Small steel links in a robotic hand turn on pins that stand out of acrylic plates. Design that pin.

1. The plate is 4 mm thick, but may be 3.7 to 4.3. Its hole is reamed to 3 mm, with a 90° countersink 4.4 mm across at the back.
2. Nothing may stand proud of the plate's back, since other parts slide there.
3. The link is 1 mm thick with a 3 mm eye. It lies on the plate's front and must turn freely whichever sheet was used.
4. An M2 pan-head screw, 4 mm across, keeps the link on and must be removable for repair.
5. The link pulls sideways with up to 100 N.
6. Each hand has 15, so 7,500 are needed a year.

The screw must be tight without pinching the link, so its head has to land on the pin's own end. With the thickest plate and the link, the stack is 5.3 mm. I make the pin 5.5 mm long, which leaves the link 0.2 mm there and 0.8 mm on the thinnest plate.

A countersunk head 4 mm across, with a 0.2 mm land, sits flush in the seat. The pin is bonded in with epoxy.

The shank is 2.96 mm, so link and plate both have 0.04 mm. It is tapped M2 right through, which leaves a wall of about 0.5 mm. On the thinnest plate the link can pull 1.3 mm above it: 100 x 1.3 = 130 N mm on a section modulus of 2 mm³, or 65 MPa. Steel takes that easily.

At 7,500 a year it is a bar-turning job in free-cutting steel, blackened. The front end is chamfered to lead into the eye.

The part in CadQuery (millimetres):

```python
"""Eye post."""

import cadquery as cq

SEGMENT_T = 4               # the plate
SEGMENT_SCATTER = 0.3
STRIP_T = 1                 # the link
M2 = 2
STRIP_PLAY = 0.1 + SEGMENT_SCATTER / 2      # beside each strip; 0.1 is left on the thickest sheet
LEAD_IN = 0.3               # length of the chamfer at the pin's front end
BORE_D, EYE_D, FIT = 5, 3, 0.04     # reamed holes for a larger pin and for this one, and what comes off the shank
POST_HEAD, POST_LAND = {BORE_D: 6.6, EYE_D: 4}, 0.2
EYE_POST_L = SEGMENT_T + STRIP_T + 2 * STRIP_PLAY


def post_profile(d, length):
    """(radius, z) from the screw's end to the head, whose face lies on z = 0."""
    r, head = (d - FIT) / 2, POST_HEAD[d] / 2
    return [(r - LEAD_IN / 2, length), (r, length - LEAD_IN), (r, POST_LAND + head - r), (head, POST_LAND), (head, 0)]


d = EYE_D
length = EYE_POST_L

pin = (
    cq.Workplane("XZ")
    .polyline([(0, 0), *reversed(post_profile(d, length)), (0, length)])
    .close()
    .revolve(360, (0, 0, 0), (0, 1, 0))
    .faces(">Z")
    .workplane(origin=(0, 0, length))
    .hole(M2)
)

result = pin
```
